A benchtop diagnostic instrument of at most 10 kg needs a base frame, 1,000 a year, that carries all equipment on four 8 mm high feet, forms the earthed rear panel and fits inside a housing 209 mm wide. In mm from the centre plane (x), the housing's rear face (y) and the bench (z), its floor carries feet at x ±71, y 23/344; legs (M4) at x ±80.5, y 172/202/252; and, centred at x/y, the supply −89.5/79.5, reservoir caps 78/110 and −47/110, control board 26/49.5, driver board −19.5/227.5, regulator 15/161, strainer 11.5/307 and compressor 50.5/334. The panel's face, at y 4, carries at x/z a foam-filtered 60 mm fan −43.5/97, ports 11.3/105.7 (39.5×21.6 window), mains inlet 60.3/92 (27.4×51), cable bar −88.5/119.5 and 82.5/119.5, and housing screws (M3) ±99.5/119 and ±98/27.5; five more enter at z 17: front (face at y 360) x 0/±86, flanks y 172. The housing's 209 mm is its inside width, which narrows from y 332 to 202 mm at the front wall, y 361.

The frame has to carry up to 10 kg between feet 321 mm apart, earth the case and hold the housing. It is laser-cut and bent from one 1.52 mm sheet of aluminium 5052-H32, so a single stud earths floor and rear panel together. It weighs about 0.44 kg; steel of the same thickness would weigh about 1.3 kg.

Flanges 20 mm high run along the front and both sides. Without them, 98 N spread over the floor would bow it by 5 × 98 × 321³ / (384 × 70,000 × 61) = 10 mm, more than the height of the feet. They also take the five low housing screws. The side flanges stop 4.5 mm short of the panel, which leaves the corners open for bending.

The sheet would give an M3 thread only three turns, so its threads are pressed-in nuts and standoffs. At the brief's x ±99.5 the two upper housing nuts would sit 4.3 mm from the panel's side edges, 0.5 mm less than M3 clinch nuts ask for, and the edge might bulge. They therefore sit at ±99, 4.8 mm from the edges, and the housing's designer is asked to move its two upper holes in by 0.5 mm to match. The fan's opening is 54 mm across, with a cross of 3 mm bars that keeps the foam filter out of the blades.

CAD program (FreeCAD, mm):

```python
"""Chassis."""

import FreeCAD as App
import Part
from FreeCAD import Vector

SHEET = 1.52
FOOT_H = 8
FLOOR = FOOT_H + SHEET
HALF, NOSE_HALF, TAPER_Y, REAR, FRONT = 104, 99, 302, 4, 360
PANEL_IN, PANEL_TOP, FLANGE_TOP = REAR + SHEET, 134, 28
CLEAR = {2.5: 2.9, 3: 3.4, 4: 4.5}
CLINCH = {2.5: 4.2, 3: 4.2, 4: 5.4}
CAP_Z = 17
REAR_CAPS = [(s * x, z) for x, z in ((99, 119), (98, 27.5)) for s in (-1, 1)]  # clinch nuts M3 need 4.8 to the panel's edge
FRONT_CAPS, SIDE_CAP_Y = (-86, 0, 86), 172
FAN = (-43.5, 97)
FAN_SIZE = 60
FAN_PITCH = 50
FAN_POST = (7.1, 1.55, 10)
PORT = (11.3, 105.7)
PORT_WINDOW = (39.5, 21.6)
FIREWIRE_X = 24.5
PORT_PITCH = 28.4
PORT_SCREWS = [(x, PORT[1] + s * PORT_PITCH / 2) for x in (0, FIREWIRE_X) for s in (-1, 1)]
INLET = (60.3, 92)
INLET_PITCH = 40
INLET_CUT = (27.4, 51)
BAR_SCREWS = [(-88.5, 119.5), (82.5, 119.5)]
SPARE_NUT, EARTH_STUD = (40, 118), (86.5, 106)
FEET = [(x, y) for x in (-71, 71) for y in (23, 344)]
LEG_X, LEG_Y = 80.5, (172, 202, 252)
PUMP = (50.5, 334)
PUMP_FEET = [(x, y) for x in (-42.5, 42.5) for y in (-16, 16)]
STRAINER, STRAINER_PITCH = (11.5, 307), 10
REGULATOR, REGULATOR_PITCH = (15, 161), 38
TANK_X, TANK_Y, TANK_SCREWS = (78, -47), 110, [(7, 11.8), (7, 0), (-7, 0), (-7, -11.8)]
SUPPLY = (-89.5, 79.5)
SUPPLY_SCREWS = [(x, y) for x in (-5.5, 5) for y in (-64, 64)]
TIE_MOUNTS = [(-90, 154, 0), (95, 131, 90)]
SPARE_FLOOR_NUTS = [(62.5, 291), (95, 24)]
CONTROL, CONTROL_HOLES = (26, 49.5, FOOT_H + 10), [(x, y) for x in (-55, 55) for y in (-31.5, 31.5)]
DRIVER, DRIVER_HOLES = (-19.5, 227.5, FLOOR + 10), [(x, y) for x in (-36, 36) for y in (-46.5, 46.5)]


def across(y):
    """The upright plane at y, with x and z as its axes; its normal points to the rear."""
    return App.Placement(Vector(0, y, 0), App.Rotation(Vector(1, 0, 0), 90))


def along(x):
    """The upright plane at x, with y and z as its axes; its normal points to +x."""
    return App.Placement(Vector(x, 0, 0), App.Rotation(Vector(1, 1, 1), 120))


def both(half):
    """A half outline followed by its mirror image."""
    return [*half, *((-x, y) for x, y in reversed(half) if x)]


def square(x, y, pitch):
    return [(x + i * pitch / 2, y + j * pitch / 2) for i in (-1, 1) for j in (-1, 1)]


def rods(points, d, z0, z1, plane=App.Placement()):
    """Cylinders from z0 to z1 over a plane."""
    return [Part.makeCylinder(d / 2, abs(z1 - z0), Vector(x, y, min(z0, z1))).transformed(plane.toMatrix())
            for x, y in points]


def window(centre, size):
    """A block as thick as the sheet, centred on a point of the plane."""
    return Part.makeBox(size[0], size[1], SHEET, Vector(centre[0] - size[0] / 2, centre[1] - size[1] / 2, 0))


def outline(points):
    """A face through the corners."""
    return Part.Face(Part.makePolygon([Vector(x, y, 0) for x, y in [*points, points[0]]]))


def strip(a, b, top_a, top_b):
    """The section of a sheet bent up at a and b, which are its outer sides; inside radii are SHEET."""
    z = FOOT_H + bend

    def line(x0, y0, x1, y1):
        return Part.makeLine(Vector(x0, y0, 0), Vector(x1, y1, 0))

    def arc(r, x, start):
        return Part.makeCircle(r, Vector(x, z, 0), Vector(0, 0, 1), start, start + 90)

    return Part.Face(Part.Wire([
        line(a, top_a, a, z),
        arc(bend, a + bend, 180),
        line(a + bend, FOOT_H, b - bend, FOOT_H),
        arc(bend, b - bend, 270),
        line(b, z, b, top_b),
        line(b, top_b, b - SHEET, top_b),
        line(b - SHEET, top_b, b - SHEET, z),
        arc(SHEET, b - bend, 270),
        line(b - bend, FLOOR, a + bend, FLOOR),
        arc(SHEET, a + bend, 180),
        line(a + SHEET, z, a + SHEET, top_a),
        line(a + SHEET, top_a, a, top_a),
    ]))


def about(centre, points, turn=1):
    return [(centre[0] + turn * x, centre[1] + turn * y) for x, y in points]


def pair(centre, pitch):
    return about(centre, [(-pitch / 2, 0), (pitch / 2, 0)])


LEG_NUTS = [(s * LEG_X, y) for s in (-1, 1) for y in LEG_Y]
FLOOR_NUTS = [*about(PUMP, PUMP_FEET), *pair(STRAINER, STRAINER_PITCH), *(p[:2] for p in TIE_MOUNTS), *SPARE_FLOOR_NUTS]
FLOOR_SCREWS = [*about(SUPPLY, SUPPLY_SCREWS), *(p for x in TANK_X for p in about((x, TANK_Y), TANK_SCREWS))]
PANEL_NUTS = [*REAR_CAPS, SPARE_NUT, *pair(INLET, INLET_PITCH)]

bend = 2 * SHEET

# floor, rear panel and front flange, trimmed to the plan
chassis = strip(REAR, FRONT, PANEL_TOP, FLANGE_TOP).extrude(Vector(0, 0, 2 * HALF))
chassis = chassis.transformed(along(-HALF).toMatrix())
plan = outline(both([(HALF - bend, 0), (HALF - bend, TAPER_Y + 5), (NOSE_HALF - 0.5, FRONT - 5), (NOSE_HALF - 0.5, FRONT)]))
chassis = chassis.common(plan.extrude(Vector(0, 0, PANEL_TOP)))

# full width of the rear panel, and the side flanges
panel = Part.makeBox(2 * (HALF - 0.2), SHEET, PANEL_TOP - FOOT_H - 8, Vector(0.2 - HALF, REAR, FOOT_H + 8))
sides = strip(-HALF, HALF, FLANGE_TOP, FLANGE_TOP).extrude(Vector(0, 0, TAPER_Y - REAR - 6))
sides = sides.transformed(across(TAPER_Y).toMatrix())
chassis = chassis.fuse(panel).removeSplitter()
chassis = chassis.fuse(sides).removeSplitter()

holes = []
floor_holes = {CLINCH[4]: FEET + LEG_NUTS, CLINCH[3]: FLOOR_NUTS + about(CONTROL, CONTROL_HOLES),
               CLEAR[3]: FLOOR_SCREWS + about(DRIVER, DRIVER_HOLES), CLEAR[2.5]: pair(REGULATOR, REGULATOR_PITCH)}
for d, points in floor_holes.items():
    holes += rods(points, d, FOOT_H, FLOOR)
for d, points in {CLINCH[3]: PANEL_NUTS, FAN_POST[0]: square(*FAN, FAN_PITCH), CLEAR[3]: BAR_SCREWS, CLEAR[2.5]: PORT_SCREWS, 4: [EARTH_STUD]}.items():
    holes += rods(points, d, 0, -SHEET, across(REAR))

# a cross behind the filter keeps it out of the fan
fan = Part.makeCylinder(27, SHEET, Vector(*FAN, 0))
for angle in (45, -45):
    fan = fan.cut(window(FAN, (FAN_SIZE, 3)).rotated(Vector(*FAN, 0), Vector(0, 0, 1), angle))
inlet = window(INLET, INLET_CUT)
inlet = inlet.makeFillet(1, [e for e in inlet.Edges if e.BoundBox.ZLength > SHEET / 2])
for opening in (*fan.Solids, window(PORT, PORT_WINDOW), inlet):
    holes.append(opening.transformed(across(PANEL_IN).toMatrix()))

holes += rods([(x, CAP_Z) for x in FRONT_CAPS], CLINCH[3], 0, SHEET, across(FRONT))
holes += rods([(SIDE_CAP_Y, CAP_Z)], CLINCH[3], 0, 2 * HALF, along(-HALF))

result = chassis.cut(holes)
Part.show(result)
```
